Three nested springs inside a cylindrical case help a robot lift its arm, and this part closes the case and takes their thrust. Measured outward from the case's front face, the springs end at −7, 5 and 17 mm. They are 210, 156 and 112 mm across and push with up to 12.6, 9.0 and 4.9 kN. Each must stay centred. The case has a 222 mm mouth and is 268 mm across outside. A guide tube for the pull rod, 56 mm across, passes through the middle on the same axis, and its 78 mm flange rests 40 mm out. The load cycles with every move of the arm, outdoors in transit and among coolant in use. A thousand are made each year.

All 26.5 kN of spring thrust tries to push this head off its case. Eight M10 screws on a 244 mm circle hold it, at 3.3 kN each.

Inside, three seats step outward by 12 mm. The wall of each step surrounds one spring's end with 1 mm to spare all round, so no separate centring rings are needed. Outside, the head rises as a cone from the 18 mm flange to the nose at 40 mm. It follows the steps, and the metal stays about 21 to 37 mm thick, measured along the axis, from the inner seat to the outer one.

That stepped cone suits forging in C45: the blank comes close to shape, and both sides are then turned. A 221.84 mm register centres the head in the case, and the 56 mm bore lines up the guide tube. Six M6 threads in the nose hold the tube's flange.

The part in build123d (millimetres):

```python
"""Balancer head."""

import functools
import math
from collections import namedtuple
from dataclasses import dataclass, replace
from build123d import *

def on_z(x=0, y=0, z=0, way=1):
    return Plane((x, y, z), x_dir=(1, 0, 0), z_dir=(0, 0, way))


def within(*places):
    """The last plane or location, seen from the frame that holds the first."""
    return Plane(functools.reduce(lambda a, b: a * b, [p.location if isinstance(p, Plane) else p for p in places]))


def spot(place, x=0, y=0, z=0):
    return within(place, Pos(x, y, z)).origin


def polar(r, angle, x=0, y=0):
    return x + r * math.cos(math.radians(angle)), y + r * math.sin(math.radians(angle))


def ring(d, count, first=0):
    return [polar(d / 2, first + 360 * k / count) for k in range(count)]


PITCH = {3: 0.5, 4: 0.7, 5: 0.8, 6: 1, 8: 1.25, 10: 1.5, 12: 1.75, 16: 2, 20: 2.5, 24: 3}
CLEARANCE = {3: 3.4, 4: 4.5, 5: 5.5, 6: 6.6, 8: 9, 10: 11, 12: 13.5, 16: 17.5, 20: 22}
HEAD = {3: (5.5, 2.5), 4: (7, 3), 5: (8.5, 4), 6: (10, 5), 8: (13, 6), 10: (16, 8), 12: (18, 10), 16: (24, 14), 20: (30, 17)}  # ISO 4762: head, key
Drilling = namedtuple("Drilling", "at way d depth tap thread kind pitch", defaults=(0, 0, "drill", 0))  # kind: drill, through, flat (a counterbore), ream, or pin (reamed blind)


def drilled(plane, spots, d, depth, kind="drill"):
    return [Drilling(spot(plane, *s), -plane.z_dir, d, depth, kind=kind) for s in spots]


def tapped(plane, spots, m, thread, through=False, fine=0):
    pitch = fine or PITCH[m]
    return [Drilling(spot(plane, *s), -plane.z_dir, m - pitch, thread + (0 if through else 2 * pitch), m, thread, "through" if through else "drill", pitch) for s in spots]


@dataclass
class Screws:
    """A set of socket screws. Their heads bear on the plane; grip is the way from there to the tapped face."""
    plane: Plane
    spots: list
    m: int
    length: int
    grip: float

    def on(self, *places):
        return replace(self, plane=within(*places, self.plane))

    def places(self, *frames):
        return [within(*frames, self.plane, Pos(*s)).location for s in self.spots]

    def clear(self, depth=None, start=0):
        return drilled(self.plane.offset(-start), self.spots, CLEARANCE[self.m], depth or self.grip, "through")

    def sunk(self, depth):
        return drilled(self.plane.offset(depth), self.spots, HEAD[self.m][0] + 1, depth, "flat")

    def tapped(self, through=0):
        return tapped(self.plane.offset(-self.grip), self.spots, self.m, through or self.length - self.grip + 2 * PITCH[self.m], bool(through))


SPIGOT_PLAY = 0.16
CASE_FRONT = 185
CASE_MOUTH = 222
HEAD_SCREWS = Screws(on_z(z=CASE_FRONT + 18), ring(244, 8, 22.5), 10, 35, 18)
SPRING_STEP, SPRING_SEAT = 12, 5  # each spring's seat stands a step further out than the next larger one's, and the wall of the step centres it; SPRING_SEAT is the middle one's
HEAD_FLOOR, HEAD_NOSE, HEAD_RIM = SPRING_SEAT + SPRING_STEP, 40, SPRING_SEAT - 2 * SPRING_STEP
GUIDE_D = 56
GUIDE_ENDS = (-250, 50)
GUIDE_SCREWS = Screws(on_z(z=GUIDE_ENDS[1]), ring(67, 6), 6, 20, GUIDE_ENDS[1] - HEAD_NOSE)
BALANCER_HEAD = [(GUIDE_D / 2, HEAD_FLOOR, -0.5), (57, HEAD_FLOOR), (57, SPRING_SEAT, -1), (79, SPRING_SEAT), (79, SPRING_SEAT - SPRING_STEP, -1), (106, SPRING_SEAT - SPRING_STEP), (106, HEAD_RIM, -1),
                 (CASE_MOUTH / 2 - SPIGOT_PLAY / 2, HEAD_RIM, -1), (CASE_MOUTH / 2 - SPIGOT_PLAY / 2, 0), (134, 0), (134, 18, -2), (110, 18), (52, HEAD_NOSE), (GUIDE_D / 2, HEAD_NOSE, -0.5)]


def chamfered(corners):
    """The corners as (x, y, radius), counter-clockwise, each chamfer as its two ends."""
    out = []
    for k, (x, y, *size) in enumerate(corners):
        if size and size[0] < 0:
            for other in (corners[k - 1], corners[(k + 1) % len(corners)]):
                share = -size[0] / math.dist((x, y), other[:2])
                out.append((x + (other[0] - x) * share, y + (other[1] - y) * share, 0))
        else:
            out.append((x, y, size[0] if size else 0))
    return out if sum(a[0] * b[1] - a[1] * b[0] for a, b in zip(out, out[1:] + out[:1])) > 0 else out[::-1]


def outline(corners):
    """The sketch of a list of corners, or of a diameter."""
    with BuildSketch() as sketch:
        if isinstance(corners, list):
            corners = chamfered(corners)
            Polygon(*[c[:2] for c in corners], align=None)
            for x, y, radius in corners:
                if radius:
                    fillet(sketch.vertices().sort_by_distance((x, y, 0))[0], radius)
        else:
            Circle(corners / 2)
    return sketch.face()


def turned(profile, plane=Plane.XY, mode=Mode.ADD):
    """A profile of (radius, height) revolved about the plane's normal."""
    revolve(within(plane, Plane.XZ) * outline(profile), Axis(plane.origin, plane.z_dir), mode=mode)


def drill(holes):
    for tools in ([Solid.make_cylinder(h.d / 2, h.depth, Plane(h.at, z_dir=h.way)) for h in holes if h.kind != "flat" and h.depth > h.thread],
                  [Solid.make_cylinder(h.d / 2, h.depth, Plane(h.at, z_dir=h.way)) for h in holes if h.kind == "flat"],
                  [Solid.make_cylinder(h.tap / 2, h.thread, Plane(h.at, z_dir=h.way)) for h in holes if h.tap]):
        if tools:
            add(tools, mode=Mode.SUBTRACT)


BALANCER_HEAD_HOLES = HEAD_SCREWS.on(Pos(0, 0, -CASE_FRONT)).clear() + GUIDE_SCREWS.tapped()
profile = BALANCER_HEAD
holes = BALANCER_HEAD_HOLES

with BuildPart() as piece:
    turned(profile)
    drill(holes)

result = piece.part
```
